Body of a pistol air drill; 20,000 a year. It carries 5 Nm, 200 N of thrust and 7 bar in oily air. Datum: spindle axis; x runs back from the front shoulder.

- Motor stack: 33.96 diameter, seating at x 45. Behind it, a 19 × 6 bearing with 0.3 float each way. Locating pin 2.5, 15 below the axis, to x 49.5. Clamp nut M39 × 1 ahead of the shoulder.
- Motor feeds: radius 13.25, 32° either side of down.
- Motor exhaust: top, x 17.5 to 28.5; leaves at the handle's foot through the valve, about 13 deep.
- Valve: axis 34 below, mouth at x 28.5; bushing 17 diameter, 16 beyond 29.8 deep, 34.5 long. Feeds 22 deep, ±40° from up. Cross pin 2.5, 2.8 deep, 6.2 above its axis. Lever on the left, ±40°. Trigger 23.4 × 14 in front.
- Hose inlet: M16 × 1 at x 74.8, 108 below, raked 11°.
- Handle: rubber grip stretched on, 1.9 thick. Diffuser let 2.5 into the foot, held by an ST2.9 × 9.5 screw 14 ahead of the inlet's axis.

Barrel within 25 of the axis.

So many passages in one body call for a casting, and the volume pays for a die with slides. I choose A380 aluminium, painted. One slide forms the trigger pocket from the front; another draws straight down out of the raked handle and leaves the exhaust duct, the air lead and two risers to the motor feeds. The risers meet the feeds on a flat with 2° of draft, so the cores can shut off there.

The bores, threads and long holes are machined. Supply air gets a 5.5 mm hole. Two 8 mm exhaust holes cross the valve, and each starts on an 8.6 mm spot face so that the drill doesn't wander.

A belt of 37.6 mm in the motor bore lets exhaust pass round the stack. The barrel is 41.6 mm wide, which leaves 2 mm over the belt and 1.6 mm under the round side panel. Under the nose thread the wall is 1.9 mm. The ends of the lever's slot are its stops. Two cored holes thin the neck, and pressed balls seal them.

The model, in CadQuery:

```python
"""Housing."""

import cadquery as cq
from math import cos, radians, sin, sqrt, tan

BARREL_L, BARREL_HALF, BARREL_CORNER, BACK_LEAN, BACK_R = 63, 20.8, 16.3, 3, 200
PANEL_X, PANEL_D, PANEL_DEPTH = 35, 24, 0.4
NECK_FRONT, NECK_BOTTOM, NECK_HALF, CROWN_X, CROWN_R = 17, -48.5, 13, 46, 160
THROAT_X, THROAT_R, NAPE = 26, 10.5, (72, -36)
NOSE_D = 39
NOSE_L = 10
BORE_D, FLOOR_X = 34, 45  # motor bore
BELT_D, BELT_X, BELT_LEAD = 37.6, (16, 38), 2  # exhaust belt round the cylinder; a cone leads gasket and motor out of it
VALVE_X, VALVE_Y, VALVE_D, CHAMBER_D, CHAMBER_END = 28.5, -34, 17, 13, 66.5  # valve bore and air chamber
POCKET_H, POCKET_W, SLOT_L, ENTRY_W = 24, 14.6, 5.3, 7
THROAT_CORE, THROAT_CORE_Y, THROAT_CORE_L = (11, 2), -44.9, 9.8
NECK_CORE_D, NECK_CORE_L, NECK_CORES = 3, 13.5, [(-23.7, 4.5), (-23.7, -4.5)]  # without these cored holes the neck would be 12 thick and porous
BALL_SEAT_D = 3.12
BALL_SEAT_L = 3
CROSS_PIN_D = 2.5
CROSS_PIN_X = 2.8
CROSS_PIN_Y = 6.2
PORT_D, PORT_R, PORT_ANGLES, PORT_SWEEP = 4.5, 13.25, (148, 212), 12  # feed ports in the floor
RISER_X, RISER_Z, RISER_L, RISER_W, RISER_TOP, RISER_DRAFT = 51.8, 5.3, 10.8, 5.2, -13, 1  # cored up from the duct into the ports; the bushing shuts their lower ends
PORT_SOLE = cq.Plane((FLOOR_X, RISER_TOP, 0), normal=(-tan(radians(2)), 1, 0))  # the ports' flat, drafted underside, where the risers meet them
CORING_R, CORING_W, CORING_L, CORING_END = 13.6, 4.2, 15, 120
KEY_L = 55
KEY_R = 15
KEY_X = -5.5
KEY_SLOT = 2.6
KEY_FLOOR = KEY_X + KEY_L + 0.3  # the bottom of its cored hole
RAKE, INLET_AT = 11, (74.8, -108, 0)
BASE = cq.Plane(INLET_AT, (cos(radians(RAKE)), sin(radians(RAKE)), 0), (-sin(radians(RAKE)), cos(radians(RAKE)), 0))
HANDLE = [(0, -35.5, 16, 13.2, 3), (14, -32, 13.5, 13.1, 3.2), (30, -31, 12.5, 13, 3.4), (48, -29.5, 11.5, 12.7, 3.7), (66, -27.5, 10.5, 12.4, 4), (84, -26.5, 10, 12.1, 4)]
BACK_FULLNESS = 2.8  # 2 is an ellipse
GRIP_EDGE = [(83, -29), (71, -32.5), (58, -37.5), (48, -43), (43, -48), (38, -55), (30, -61)]
DUCT = [(-116, 42.5, 65.5, 10.6, 8.6), (-88, 42.9, 60.4, 10.1, 7.7), (-45.5, 43.4, 58.8, 9.4, 6.6)]  # exhaust duct: y, front, back, half width, radius of the front corners
RIB_X, RIB_L, RIB_W = 60.5, 9.5, 7.1  # takes the diffuser's screw
EXHAUST_D, EXHAUST_L, EXHAUST_HOLE = 8, 96, (-18.5, 5.7)
SPOT_D, SPOT_L = 8.6, 65.5  # spot faces at the top of the duct, on which the exhaust holes start
RIM, RECESS, PLENUM_H = 1.5, 2.5, 5
PLENUM = [(RECESS - 1, 10.8, 20.8), (PLENUM_H, 11.2, 20.4)]  # round the inlet: height, back, width
SIDE_POCKET, WEB = [(62.2, -86.5), (66.3, -86.5), (70.5, -58), (68, -43.5), (60.6, -43.5)], 9.4  # coring under the grip
SUPPLY_D, SUPPLY_AT, SUPPLY_L = 5.5, 3.7, 65.5  # drilled air passage
SUPPLY = [(-106, 73.8, 15.2, 13.6), (45.5, 4.3, 7.2, 6)]  # its cored lead (level, middle, length, width) ends in a flat square to the drill
SCREW_AT = -14
SCREW_L = 9.5
INLET_THREAD = 16
INLET_PITCH = 1
INLET_TAIL = 11.5
SWING = 40
LEVER_W = 6
BUSHING_L = 34.5
STEP_D = 16
STEP_X = 29.8
FLOAT = 0.3  # the front bearing alone locates the rotor; the rear one may slide so far each way
SMALL = (6, 10.2, 19, 6)


def polar(r, angle):
    return r * cos(radians(angle)), r * sin(radians(angle))


def step(start, r, angle):
    """The point at a distance and angle from another."""
    dx, dy = polar(r, angle)
    return start[0] + dx, start[1] + dy


def across(x, y=0, along=1):
    """A workplane square to the barrel, facing back (1) or front (-1)."""
    return cq.Workplane(cq.Plane((x, y, 0), (0, 1, 0), (along, 0, 0)))


def rounded(length, width, r):
    return cq.Sketch().rect(length, width).vertices().fillet(r)


def rod(outline):
    """The solid inside an open outline of (x, diameter), about x."""
    points = [(outline[0][0], 0), *((x, d / 2) for x, d in outline)]
    if outline[-1][1]:
        points.append((outline[-1][0], 0))
    return cq.Workplane("XY").polyline(points).close().revolve(360, (0, 0, 0), (1, 0, 0))


def drilled(at, along, d, depth):
    """A hole ending in its drill's point."""
    drill = rod([(0, d), (depth, d), (depth + 0.3 * d, 0)]).rotate((0, 0, 0), (0, 1, 0), -90)
    return drill.val().moved(cq.Location(cq.Plane(at, normal=along)))


def oval(height, front, back, half, fullness, grow=0):
    """A section of the handle, fuller than an ellipse, in the base's frame."""
    points = []
    for c, s in (polar(1, 90 + 11.25 * k) for k in range(32)):
        n = fullness if c < 0 else BACK_FULLNESS
        reach = (abs(c) ** n + abs(s) ** n) ** (-1 / n)
        points.append(cq.Vector((front + back) / 2 + ((back - front) / 2 + grow) * reach * c, (half + grow) * reach * s, height))
    return cq.Wire.assembleEdges([cq.Edge.makeSpline(points, periodic=True, parameters=list(range(33)))])


def handle():
    return cq.Workplane(obj=cq.Solid.makeLoft([oval(*row) for row in HANDLE]).moved(cq.Location(BASE)))


def under_grip(rise=0):
    """All that lies below the grip's upper edge."""
    return (
        cq.Workplane("XY", origin=(0, rise, -BARREL_HALF))
        .moveTo(*GRIP_EDGE[0])
        .spline(GRIP_EDGE[1:], includeCurrent=True)
        .lineTo(25, -135)
        .lineTo(110, -135)
        .close()
        .extrude(2 * BARREL_HALF)
    )


def barrel(shrink=0):
    """Four crowned faces, and a crowned back."""
    corner = (BARREL_CORNER - shrink) * sqrt(2)
    section = cq.Sketch()
    for a in range(0, 360, 90):
        section = section.arc(polar(corner, a - 45), polar(BARREL_HALF - shrink, a), polar(corner, a + 45))
    section = section.assemble().vertices().fillet(1.6)
    lean = radians(BACK_LEAN)
    back = (
        cq.Workplane(cq.Plane((BARREL_L, 0, 0), (-cos(lean), -sin(lean), 0), (-sin(lean), cos(lean), 0)))
        .workplane(offset=-40)
        .center(BACK_R, 0)
        .circle(BACK_R)
        .extrude(80)
    )
    return across(0).placeSketch(section).extrude(BARREL_L + 2).intersect(back).faces(">X").edges().fillet(1.2)


def neck():
    """Joins barrel and handle, and carries the trigger pocket."""
    throat = (THROAT_X, NECK_BOTTOM - THROAT_R)
    front = step(throat, THROAT_R, 10)
    body = (
        cq.Workplane("XY")
        .moveTo(NECK_FRONT, -10)
        .lineTo(NECK_FRONT, NECK_BOTTOM)
        .lineTo(THROAT_X, NECK_BOTTOM)
        .threePointArc(step(throat, THROAT_R, 50), front)
        .lineTo(*step(front, 16, -80))
        .lineTo(*step(NAPE, 42, RAKE - 90))
        .lineTo(*NAPE)
        .tangentArcPoint((BARREL_L - 4, -12), relative=False)
        .close()
        .extrude(NECK_HALF + 1, taper=1.5)
    )
    body = body.intersect(cq.Workplane("XZ", origin=(CROWN_X, 0, NECK_HALF - CROWN_R)).circle(CROWN_R).extrude(80))

    def crown(x0, x1):
        return body.faces(">Z").edges().filter(lambda e: x0 < e.Center().x < x1 and -68 < e.Center().y < -13)

    body = crown(55, 90).fillet(9)
    body = crown(NECK_FRONT + 1, CROWN_X).fillet(3)
    body = body.edges().filter(lambda e: e.BoundingBox().xmax < NECK_FRONT + 0.5 and e.Center().z > 1 and e.Center().y < -12).fillet(0.8)
    return body.mirror("XY", union=True)


def housing_skin():
    """The outside of the casting, as the two halves of the die form it."""
    tube, stem = barrel(), neck().cut(under_grip())

    def in_joint(edge):
        """Whether an edge lies where the neck meets the barrel."""
        middle = cq.Vertex.makeVertex(*edge.positionAt(0.5).toTuple())
        return all(middle.distance(solid.val()) < 0.01 for solid in (tube, stem))

    body = tube.union(stem).edges().filter(in_joint).fillet(1.5)
    body = body.union(handle().intersect(under_grip(1.5)))
    for side in (1, -1):
        spot = cq.Solid.makeCone(PANEL_D / 2 - 0.5, PANEL_D / 2 + 0.5, 6, cq.Vector(PANEL_X, 0, side * BARREL_CORNER), cq.Vector(0, 0, side))
        body = body.cut(cq.Workplane(obj=spot).cut(barrel(PANEL_DEPTH)))
    pocket = cq.Sketch()
    for start, end in zip(SIDE_POCKET, SIDE_POCKET[1:] + SIDE_POCKET[:1]):
        pocket = pocket.segment(start, end)
    pocket = pocket.assemble().vertices().fillet(1.5)
    core = cq.Workplane("XY", origin=(0, 0, WEB / 2)).placeSketch(pocket).extrude(NECK_HALF + 0.5 - WEB / 2, taper=-2)
    body = body.cut(core).cut(core.mirror("XY"))
    reach = lambda z: z * tan(radians(SWING)) + LEVER_W / 2 / cos(radians(SWING))  # the slot's ends stop the lever
    top = NECK_HALF + 1
    slot = (
        cq.Workplane("XY", origin=(VALVE_X - SLOT_L / 2, VALVE_Y, 0))
        .rect(SLOT_L, 2 * reach(0))
        .workplane(offset=top)
        .rect(SLOT_L + 2 * 0.3, 2 * reach(top))
        .loft()
    )
    entry = cq.Workplane(cq.Plane((NECK_FRONT + 3, VALVE_Y, top), (1, 0, 0), (0, 0, -1))).rect(12, ENTRY_W + 0.4).extrude(top, taper=1.5)
    return body.cut(slot).cut(entry)


def trigger_pocket():
    """Pocket and neck coring, as the front slide forms them."""
    pocket = across(VALVE_X, VALVE_Y, -1).placeSketch(rounded(POCKET_H, POCKET_W, 2.5)).extrude(VALVE_X - NECK_FRONT + 1, taper=-1)
    throat_core = across(VALVE_X, THROAT_CORE_Y).slot2D(*THROAT_CORE, 90).extrude(THROAT_CORE_L, taper=1.5)
    neck_cores = across(VALVE_X).pushPoints(NECK_CORES).circle(NECK_CORE_D / 2).extrude(NECK_CORE_L, taper=1)
    return pocket.union(throat_core).union(neck_cores)


def arc_slot(x, r, start, end, width):
    """The outline of a slot bent round the barrel's axis."""
    outer, inner, middle = r + width / 2, r - width / 2, (start + end) / 2
    return (
        across(x)
        .moveTo(*polar(outer, start))
        .threePointArc(polar(outer, middle), polar(outer, end))
        .threePointArc(step(polar(r, end), width / 2, end + 90), polar(inner, end))
        .threePointArc(polar(inner, middle), polar(inner, start))
        .threePointArc(step(polar(r, start), width / 2, start - 90), polar(outer, start))
        .close()
        .val()
    )


def back_cores():
    """Coring behind the motor, the two feed ports and the locating pin's hole."""
    cores = rod([(FLOOR_X - 1, SMALL[2] - 0.8), (BARREL_L - 5, SMALL[2] - 1.8), (BARREL_L - 3.5, SMALL[2] - 5)])
    slots = [(CORING_R, -CORING_END, CORING_END, CORING_W)]
    for start in (PORT_ANGLES[0], PORT_ANGLES[1] - PORT_SWEEP):
        slots.append((PORT_R, start, start + PORT_SWEEP, PORT_D))
    draft = CORING_L * tan(radians(2))
    for r, start, end, width in slots:
        wide = arc_slot(FLOOR_X - 1, r, start, end, width)
        narrow = arc_slot(FLOOR_X - 1 + CORING_L, r, start, end, width - 2 * draft)
        cores = cores.union(cq.Solid.makeLoft([wide, narrow], True))
    cores = cores.intersect(cq.Workplane(PORT_SOLE).rect(200, 200).extrude(50))
    key = across(KEY_FLOOR, -KEY_R, -1).circle(KEY_SLOT / 2).extrude(KEY_FLOOR - FLOOR_X + 1, taper=-1)
    return cores.union(key)


def handle_cores():
    """Diffuser seat, exhaust duct and air chamber. Their slide draws along y, not along the handle"""
    duct = [
        cq.Sketch()
        .rect(back - front, 2 * half)
        .vertices("<X")
        .fillet(corner)
        .reset()
        .vertices(">X")
        .fillet(1.5)
        .moved(cq.Location(cq.Vector((front + back) / 2, 0, -y)))
        for y, front, back, half, corner in DUCT
    ]
    cores = cq.Workplane("XZ").placeSketch(*duct).loft(ruled=True)
    plenum = [rounded(30, d, d / 2 - 0.5).moved(cq.Location(cq.Vector(back - 15, 0, height))) for height, back, d in PLENUM]
    cores = cores.union(cq.Workplane(BASE).placeSketch(*plenum).loft())
    duct_top = DUCT[-1][0]
    cores = cores.cut(cq.Workplane("XZ", origin=(RIB_X, duct_top, 0)).slot2D(RIB_L, RIB_W).extrude(duct_top - DUCT[0][0], taper=0.6))
    risers = [rounded(RISER_W, RISER_L, 1.5).moved(cq.Location(cq.Vector(z, 0, 0))) for z in (RISER_Z, -RISER_Z)]
    cores = cores.union(
        cq.Workplane("ZX", origin=(RISER_X, duct_top, 0)).placeSketch(*risers).extrude(RISER_TOP + 1 - duct_top, taper=RISER_DRAFT)
    )
    cores = cores.cut(cq.Workplane(PORT_SOLE).rect(200, 200).extrude(50))
    seat = cq.Solid.makeLoft([oval(z, *HANDLE[0][1:], -RIM - 0.3 * z) for z in (-1, RECESS)])
    cores = cores.union(seat.moved(cq.Location(BASE)))
    level = cq.Plane((0, 0, 0), (1, 0, 0), (0, 1, 0))
    lead = [
        cq.Workplane(plane).workplane(offset=height).center(x, 0).ellipse(long / 2, wide / 2).val()
        for plane, (height, x, long, wide) in zip((level, BASE), SUPPLY)
    ]
    return cores.union(cq.Solid.makeLoft(lead))


up_handle = BASE.zDir
HOUSING_HOLES = {
    "supply": [(BASE.toWorldCoords((SUPPLY_AT, 0, PLENUM_H)), up_handle, SUPPLY_D, SUPPLY_L)],
    "exhaust": [(BASE.toWorldCoords((EXHAUST_HOLE[0], side * EXHAUST_HOLE[1], RECESS)), up_handle, EXHAUST_D, EXHAUST_L) for side in (1, -1)],
    "cross pin": [((VALVE_X + CROSS_PIN_X, VALVE_Y + CROSS_PIN_Y, NECK_HALF), (0, 0, -1), CROSS_PIN_D, 2 * NECK_HALF + 1)],
    "screw": [(BASE.toWorldCoords((SCREW_AT, 0, RECESS)), up_handle, 2.3, SCREW_L)],
}
BALL_SEATS = [((VALVE_X, y, z), (1, 0, 0), BALL_SEAT_D, BALL_SEAT_L) for y, z in NECK_CORES]
BELT = [(BELT_X[0], BELT_D), (BELT_X[1], BELT_D), (BELT_X[1] + BELT_LEAD, BORE_D)]
MOTOR_BORE = [(-NOSE_L, BORE_D + 0.8), (-NOSE_L + 0.4, BORE_D), (FLOOR_X, BORE_D), (FLOOR_X, SMALL[2] + 0.01), (FLOOR_X + SMALL[3] + 2 * FLOAT, SMALL[2] + 0.01)]
NOSE = [(-NOSE_L, NOSE_D - 1.2), (-NOSE_L + 0.6, NOSE_D), (0, NOSE_D)]
VALVE_STEP, VALVE_END = VALVE_X + STEP_X + 0.3, VALVE_X + BUSHING_L + 0.1  # pushed home, the bushing has its slot in line with the cross pin
VALVE_BORE = [(NECK_FRONT - 1, VALVE_D), (VALVE_STEP, VALVE_D), (VALVE_STEP + (VALVE_D - STEP_D) / 2 / tan(radians(30)), STEP_D), (VALVE_END, STEP_D)]
INLET_DEPTH = PLENUM_H + INLET_TAIL + 1

part = housing_skin().union(rod(NOSE))
part = part.cut(trigger_pocket()).cut(back_cores()).cut(handle_cores())
part = part.cut(rod(MOTOR_BORE)).cut(rod(BELT))
part = part.cut(rod([*VALVE_BORE, (VALVE_END, CHAMBER_D), (CHAMBER_END, CHAMBER_D)]).translate((0, VALVE_Y, 0)))
part = part.cut(cq.Workplane(BASE).circle(INLET_THREAD / 2).extrude(INLET_DEPTH))
part = part.cut(cq.Workplane(BASE).circle((INLET_THREAD - INLET_PITCH) / 2).extrude(INLET_DEPTH + 2))
for at, along, *_ in HOUSING_HOLES["exhaust"]:
    part = part.cut(cq.Workplane(cq.Plane(at, normal=along)).circle(SPOT_D / 2).extrude(SPOT_L))
for holes in (*HOUSING_HOLES.values(), BALL_SEATS):
    for hole in holes:
        part = part.cut(drilled(*hole))

result = part
```
